- Joins two crosswise tubes in the wheeled base of a folding bed and shares the load of two castors with them.
- Datum: the middle of the sill's underside, x along it.
- The crosswise tubes are 25 mm high steel, with facing sides at x = ±167.8 and undersides level with the sill's. It is joined to them permanently.
- Bought castor plates, centred at x = ±154.3, have four holes for M6 screws on a 52 x 30 mm pattern. The outer pair goes into the crosswise tube. The inner pair falls on the sill, at x = ±128.3, 15 mm to each side of its centre line.
- Castors are screwed on from below after painting and must be replaceable.
- Up to 1,000 N on one castor.
- Indoors; 20,000 a year.

The screws enter a closed section from below, so the threads must be fitted from outside: M6 rivet nuts in 9 mm holes, through the lower wall only. Their flanges are 13 mm across, so two at 30 mm pitch need 43 mm of flat. A 50 x 25 mm tube with 2.4 mm corners offers 45.2 mm; a 25 mm square tube could not take the pattern.

The 25 mm height matches the crosswise tubes, so each castor plate sits level across both. The castor's centre is only 13.5 mm from the sill's end, but the sill takes its share of the load at the inner screws, 39.5 mm from that end. Even the full 1,000 N there makes only 39.5 N·m, or about 37 N/mm² in the section that the two nut holes leave, against a yield strength of 235 N/mm².

The material is S235 with a 1.2 mm wall, a stock section that welds readily. It is sawn square to 335.5 mm, drilled, welded into the base and powder coated with the nut holes masked.

The part in FreeCAD (millimetres):

```python
"""Sill, drawn upside down: the origin is on the tube's axis at one end, and the +z wall, with the nut holes, is the underside."""

from math import cos, radians, sin
import FreeCAD as App
import Part
from FreeCAD import Vector

TUBE = 25
SILL_W = 50
WALL = 1.2
TUBE_R = 2.4
DECK_TOP = 300
HINGE_X = 178
FOLD = 92.5  # degrees that each half of the bed folds up: past upright, so that its weight keeps it there
POST_TOP = 266
FLAT_W = 30
PLATE_HOLES = (52, 30)
RIVET_NUT_D = 9
HALF = TUBE / 2
HINGE_Z = DECK_TOP - HALF
POST_X = HINGE_X - HALF + (HALF - (HINGE_Z - POST_TOP + FLAT_W) * cos(radians(FOLD))) / sin(radians(FOLD))
RUNG_L = 2 * POST_X - TUBE
SILL_HOLES = [(RUNG_L / 2 + i * (POST_X - PLATE_HOLES[0]), j * PLATE_HOLES[1] / 2) for i in (-1, 1) for j in (-1, 1)]
length = RUNG_L
w = SILL_W
h = TUBE
wall = WALL
wall_holes = SILL_HOLES
hole = RIVET_NUT_D


def rounded_bar(width, height, radius):
    bar = Part.makeBox(length, width, height, Vector(0, -width / 2, -height / 2))
    return bar.makeFillet(radius, [e for e in bar.Edges if e.BoundBox.XLength > length / 2])


bore = rounded_bar(w - 2 * wall, h - 2 * wall, TUBE_R - wall)
tube = rounded_bar(w, h, TUBE_R).cut(bore)
drills = [Part.makeCylinder(hole / 2, 3 * wall, Vector(x, y, h / 2 - 2 * wall)) for x, y in wall_holes]

result = tube.cut(drills)
Part.show(result)
```
